Eight of these uprights join the lower and upper ring of a welded cabinet frame, which carries a table with winding stations on it.

1. The rings' facing surfaces are 906 mm apart. Their rails are 40 mm deep, and the leg is welded to them.
2. Sheet skins lie flush against the rails' outer faces, so the leg may not stand out past the rails.
3. On an uneven floor one leg may carry nearly the whole machine, 2 kN.
4. Carriages on the table start and stop with 75 N sideways, about 10 N for each leg. The table should move less than 0.1 mm.
5. The machine stands in a dry workshop.
6. 480 legs are needed a year.

Strength hardly matters here; sideways stiffness does. A square tube is equally stiff both ways, so it can stand anywhere in the frame without regard to its direction. At 40 x 40 mm it fills the rails' depth and stays flush with the skins.

With a 1.5 mm wall its second moment of area is about 55,000 mm⁴. Held at both ends, it gives 12 x 210,000 x 55,000/906³ = 186 N/mm, so 10 N moves the top 0.05 mm. The full 2 kN on 225 mm² is only 9 MPa.

The leg is mild steel tube, sawn square to 906 mm and left without holes. It is welded to both rings and coated with the frame.

CAD program (CadQuery, mm):

```python
"""Leg."""

import cadquery as cq

SILL_Z = 131
TABLE_Z = 1110
COVER_T = 1
TABLE_T = 12
UNDERSIDE = -COVER_T - TABLE_T
TUBE, RAIL_H, TUBE_WALL, TUBE_R = 40, 30, 1.5, 3
FRAME_BOTTOM, FRAME_TOP = SILL_Z + RAIL_H, TABLE_Z + UNDERSIDE
LEG = FRAME_TOP - RAIL_H - FRAME_BOTTOM


def tube(length, high):
    """Rectangular steel tube along x, about its middle."""
    bore = (
        cq.Workplane("XY")
        .box(length, TUBE - 2 * TUBE_WALL, high - 2 * TUBE_WALL)
        .edges("|X")
        .fillet(TUBE_R - TUBE_WALL)
    )
    return cq.Workplane("XY").box(length, TUBE, high).edges("|X").fillet(TUBE_R).cut(bore)


result = tube(LEG, TUBE)
```
